- Purpose: keep hard, warm parts of a hip drive off a patient's hip.
- Datum: centre of a round pad, 50 mm in diameter, on the drive's cover.
- An aluminium arm, 25 mm wide, lies level with the pad to within 0.5 mm. Its axis slopes 45° down and forward; it passes (8, 63) mm (forward, up) and ends near (37, 34).
- Two flat caps, 13 mm across, sit on the arm at (8, 63) and (28, 43). They cover screws that a technician must reach.
- A fabric belt covers the hip from 56 mm above the datum upward. Its outer face lies 10.5 mm inward of the pad's face, so the cushion has that much room there.
- The left side is the mirror of the right.
- Worn over clothes for sessions of up to two hours; sweat, wiping.
- 240 a year, one for each hip.

Pad and arm are level, so a flat sheet can bridge them. I use 10 mm cloth-faced foam: the cloth suits contact with clothing, and the foam insulates. Whether 10 mm keeps the surface cool enough has to be measured.

The outline is a four-cornered shape with an 18 mm radius at every corner, about 76 × 107 mm overall. It covers both caps and runs past the arm's end and its outer edge. On the pad's forward side about 2 mm stays uncovered; the pad is soft there too.

The part is flat and has no top or bottom, so turned over it fits the left hip. One cutting tool and one spare part serve both sides.

Hook-and-loop tape on pad and arm holds it, so it peels off for washing, or to reach the screws.

CAD program (CadQuery, mm):

```python
"""Hip cushion. Lies over the pad and over the arm's end, 23 mm past the belt's lower edge, and keeps the metal and its warmth off the hip. Turned over, it fits the left side.
Drawn for the right hip: x is forward and y up from the pad's centre, z away from the hip."""

import math
import cadquery as cq

ARM_RISE = 105
ARM_DIP = 45
ARM_KNEE = -34
HIP_PAD_D, HIP_PAD_T = 50, 10
HIP_CUSHION_ON_ARM, HIP_CUSHION_R = (62, 90), 18  # two places along the arm, from its upper bend; the radius at all four corners


def polar(r, degrees):
    return r * math.cos(math.radians(degrees)), r * math.sin(math.radians(degrees))


def on_dip(s):
    """The point on the axis of the arm's sloping end, s from its upper bend, in x and y from the pad's centre."""
    return ARM_KNEE + polar(s, -ARM_DIP)[0], ARM_RISE + polar(s, -ARM_DIP)[1]


corners = [polar(HIP_PAD_D / 2 - HIP_CUSHION_R + 3, a) for a in (180, 270)] + [on_dip(s) for s in HIP_CUSHION_ON_ARM[::-1]]
cushion = (
    cq.Workplane("XY")
    .polyline(corners)
    .close()
    .offset2D(HIP_CUSHION_R, "arc")
    .extrude(HIP_PAD_T)
)

result = cushion
```
